We need the nut that holds the lower ball bearing on a pump shaft turning at 60,000 rpm, and that also lifts oil to that bearing. Take the bearing's lower face as datum and measure downward.

The inner ring has an 8 mm bore and a face about 12 mm across; clamp it with about 3 kN. The shaft's ground 8 mm journal runs on to 3 mm, then comes a neck, then an M5 x 0.8 thread from 5 to 13 mm. Two felt fingers, 8.8 mm apart and soaked in oil, lie between 15.8 and 17.8 mm and should wipe the nut. Keep within 18 mm diameter and 22 mm length.

A technician undoes it from below with a hand key, and the balanced rotor must not need balancing again afterwards. It runs in oil mist under rough vacuum. 2,000 a year.

The nut has to clamp, stay centred and move oil, so its outside is the pump. It widens from 8.5 mm at the bottom to 12 mm at the bearing over 21 mm. At 60,000 rpm the oil film creeps toward the larger diameter, which is upward. Where the felt touches, the cone is 9.0 to 9.4 mm across, so each finger is pressed by 0.1 to 0.3 mm.

A thread alone would let the nut sit off-centre. An 8.01 mm pilot, 3.5 mm deep, therefore fits over the end of the journal and brings the nut back to the same place. About 8 mm of M5 thread is engaged; 3 Nm gives 3 / (0.2 x 0.005) = 3 kN.

A 5 mm hexagon socket in the lower end takes the key and leaves the cone smooth. The nut is turned from 17-4PH stainless steel, broached, aged for strength and ground, since it turns with the rotor.

The model, in CadQuery:

```python
"""Taper nut. z runs up from its lower end; the bearing's lower face, the brief's datum, is at z = 21 mm."""

import math

import cadquery as cq

BEARING_ID = 8
NUT_PILOT_D, NUT_PILOT = BEARING_ID + 0.01, 3.5  # the nut centres on the end of the journal, so the balance outlasts a bearing change
SHAFT_THREAD = (5, 0.8)
NUT_KEY = 5
SOCKET_DEPTH = 4.5
TAPER_H, TAPER_TIP_D, TAPER_TOP_D, TAPER_TAP = 21, 8.5, 12, 14


thread, core, pilot = SHAFT_THREAD[0], NUT_KEY + 0.1, NUT_PILOT_D
nut = (
    cq.Workplane("XZ")
    .polyline([
        (core / 2, 0),
        (TAPER_TIP_D / 2, 0),
        (TAPER_TOP_D / 2, TAPER_H),
        (pilot / 2, TAPER_H),
        (pilot / 2, TAPER_H - NUT_PILOT),
        (thread / 2, TAPER_H - NUT_PILOT),
        (thread / 2, TAPER_H - TAPER_TAP),
        (core / 2, TAPER_H - TAPER_TAP),
    ])
    .close()
    .revolve(360, (0, 0, 0), (0, 1, 0))
)
socket = cq.Workplane("XY").polygon(6, NUT_KEY / math.cos(math.pi / 6)).extrude(SOCKET_DEPTH)

result = nut.cut(socket)
```
